This is a pale insert for the black ABS side pod of a toy quadcopter. It fills a notch in a flat wall 1.3 mm thick.

Seen from outside, with the datum at the notch's lower front corner, x aft and y up, the notch has corners at (0, 0), (19, 0), (18.6, 6.2), (15.6, 8.6), (7, 7.8) and (0.2, 6). Its lower side is open and stands on a plate. Behind the wall there is 3 mm of free depth, and at least 2 mm of flat wall beyond each end of the notch.

The panel goes in from the inside before the pod is mounted. It must stay in for good under finger pressure, show no fixing, and keep its colour when scratched. 50,000 a year.

ABS suits this insert because it can be solvent cemented to the ABS wall, which leaves no visible fixing. Moulded in the pale colour, it has no coating to scratch.

The face follows the notch with 0.1 mm play on every side. It is 1.5 mm thick, so it stands 0.2 mm proud of the 1.3 mm wall and reads as a separate plate.

Finger pressure pushes inward, so the cement has to hold there. Two flanges at the lower corners give it area. Each is 3.2 mm wide, 3.9 mm high and 1.2 mm thick, and reaches 1.6 mm behind the wall beyond the end of the notch. They also stop the panel at the right depth when it is pushed in from inside. The 3 mm of free depth takes them easily.

The flanges alone don't hold a push near the top edge. They overlap the wall by 13 mm² in all, centred 2 mm up. A finger's 30 N at 7 mm up levers on them with 150 N mm, which with the direct pull puts about 20 MPa on the cement at their upper ends; a cemented ABS joint is good for some 10 MPa at best. So a bead of thickened ABS cement is laid from inside along the 19.5 mm of the notch's three upper edges. The panel's inner edge has a 0.5 mm chamfer there, which lets the bead in 0.5 mm deep even where the panel touches the notch. That adds 10 mm² right where the finger pushes, at 3 MPa. The bead is laid proud, because it shrinks as it dries, and is black like the pod, so that none shows in the gap.

The model, in CadQuery:

```python
"""Left side panel."""

import cadquery as cq

SILL = 29
WALL = 1
PLATE_TOP = SILL + WALL
CHEEK_WALL = 1.3
PANEL = [(-29, PLATE_TOP), (-10, PLATE_TOP), (-10.4, 36.2), (-13.4, 38.6), (-22, 37.8), (-28.8, 36)]  # x aft, y up
PANEL_PLAY, PANEL_FLANGE, PANEL_CHAMFER = 0.1, 1.2, 0.5


def make_panel_left():
    """Lies flat, outside up, with the notch's lower front corner at (-29, 30) and the wall's inner face at z = 0.
    The flanges under z = 0 are cemented inside the pod's wall, the face stands in its notch.
    The chamfer along the three upper edges takes a bead of thickened cement, laid from inside."""
    (front, low), (rear, _) = PANEL[:2]
    panel = (
        cq.Workplane("XY")
        .polyline(PANEL)
        .close()
        .offset2D(-PANEL_PLAY, "intersection")
        .extrude(CHEEK_WALL + 0.2)
    )
    panel = panel.edges("<Z").sort(lambda e: e.Center().y)[-3:].chamfer(PANEL_CHAMFER)
    middle = low + (PANEL_PLAY + 4) / 2
    flanges = (
        cq.Workplane("XY")
        .pushPoints([(front, middle), (rear, middle)])
        .rect(2 * 1.6, 4 - PANEL_PLAY)
        .extrude(-PANEL_FLANGE)
    )
    return panel.union(flanges)


result = make_panel_left()
```
